Current has to climb from a copper link low in a 25 kV compartment to a bus bar near its top. The datum is the axis of the lower joint's bolt, at the link's top face.

- Lower joint: link 44.45 mm wide, one M12 bolt, vertical.
- Upper joint: underside of a bar 44.45 mm wide, 716.2 mm above the datum, with an M12 bolt on the same axis.
- Both laps must be flat over the full width of the bars.
- Tools need 40 mm free round the bolt axis, above the lower joint and below the upper one.
- Insulating sheets stand 117 mm to each side; bare metal keeps 57 mm from them.
- 600 A continuous; 12.5 kA for one second.
- 3,000 a year.

Both bolts are on one axis, so a straight bar between them would block the tools. I bend a C instead: two feet on the joints, and an upright whose near face stands 53 mm from the bolts.

The bar is ETP copper, 44.45 × 6.35 mm, as wide as the bars it meets. Its 275 mm² carries 600 A at 2.2 A/mm². At 12.5 kA it carries 46 A/mm² and warms by about 12 K in a second. The edges are rounded to 3 mm, which eases the field at 25 kV. To the sheets there remain 95 mm.

It is bent flatwise on a centre-line radius of 15.9 mm, 2.5 times the thickness. Each bend starts 40 mm from the bolt, well outside the 22 mm that the lap needs. The 13.5 mm holes are drilled after bending, so the bends' tolerance doesn't move them off their common axis.

CAD program (build123d, mm):

```python
"""Long riser."""

import math
from build123d import *

T = 3.04
T_PLATE = 6.35
CLEAR = {6: 6.6, 8: 9, 10: 11, 12: 13.5}  # clearance holes
WALL_TOP = 1245
POST_L = 220
BUS_W = 44.45
BUS_T = T_PLATE
BUS_EDGE = 3
BUS_HOLE = CLEAR[12]
BASE_H = 70
LINK_H = BASE_H + POST_L
LINK_TOP = LINK_H + BUS_T
TAP_Y = -11
RISER_Y = 42
BEAM_TOP = WALL_TOP - T
TOP_BUS_H = BEAM_TOP - T - POST_L - BUS_T


def outline(points):
    """A closed sketch through (u, v) or (u, v, corner radius)."""
    corners = []
    for k, p in enumerate(points):
        here, radius = Vector(*p[:2]), p[2] if len(p) > 2 else 0
        a, b = ((Vector(*q[:2]) - here).normalized() for q in (points[k - 1], points[(k + 1) % len(points)]))
        half = math.radians(a.get_angle(b)) / 2
        run = radius / math.tan(half)
        corners.append((here + a * run, here + (a + b).normalized() * (radius / math.sin(half) - radius), here + b * run) if radius else (here,))
    edges = []
    for this, following in zip(corners, corners[1:] + corners[:1]):
        if len(this) == 3:
            edges.append(Edge.make_three_point_arc(*this))
        if (following[0] - this[-1]).length > 1e-6:
            edges.append(Edge.make_line(this[-1], following[0]))
    return Face(Wire(edges))


def rect(u0, v0, u1, v1, radius=0):
    return outline([(u0, v0, radius), (u1, v0, radius), (u1, v1, radius), (u0, v1, radius)])


def centred(wide, high, radius=0, at=(0, 0)):
    return rect(at[0] - wide / 2, at[1] - high / 2, at[0] + wide / 2, at[1] + high / 2, radius)


def discs(d, *centres):
    return [Face(Wire.make_circle(d / 2, Plane(origin=(*c, 0)))) for c in centres or [(0, 0)]]


CUT = Mode.SUBTRACT


def extruded(plane, way, sketch, start, end, mode):
    faces = [Pos(Vector(way) * start) * plane.location * face for face in (sketch if isinstance(sketch, list) else [sketch])]
    extrude(faces, amount=end - start, dir=way, mode=mode)


def along_z(sketch, start, end, mode=Mode.ADD):
    """Extrudes a sketch drawn in (x, y)."""
    extruded(Plane.XY, (0, 0, 1), sketch, start, end, mode)


def wire_form(points, section, radius):
    """Sweeps a section, or a round rod of that diameter, through the points, with bends of that centre-line radius."""
    points, edges = [Vector(p) for p in points], []
    last = points[0]
    for before, here, after in zip(points, points[1:], points[2:]):
        a, b = (before - here).normalized(), (after - here).normalized()
        run = radius / math.tan(math.radians(a.get_angle(b)) / 2)
        edges += [Edge.make_line(last, here + a * run), Edge.make_tangent_arc(here + a * run, -a, here + b * run)]
        last = here + b * run
    way = points[1] - points[0]
    start = Plane(points[0], (1, 0, 0), way).location * section if isinstance(section, Face) else Face(Wire.make_circle(section / 2, Plane(points[0], z_dir=way)))
    sweep(start, Wire(edges + [Edge.make_line(last, points[-1])]))


RISER_OUT, RISER_BEND = RISER_Y - TAP_Y + BUS_T / 2, 2.5 * BUS_T
RISER_FOOT = [(0, -BUS_W / 2, BUS_T / 2), (0, RISER_OUT, BUS_T / 2)]
LONG_RISER = [*RISER_FOOT, *((0, y, TOP_BUS_H - LINK_TOP - BUS_T / 2) for y in (RISER_OUT, -BUS_W / 2))]


def riser(points):
    """Round-edged bar, bent flatwise; the points lie on its middle line."""
    wire_form(points, centred(BUS_W, BUS_T, BUS_EDGE), RISER_BEND)


with BuildPart() as bar:
    riser(LONG_RISER)
    along_z(discs(BUS_HOLE), 0, TOP_BUS_H - LINK_TOP, CUT)

result = bar.part
```
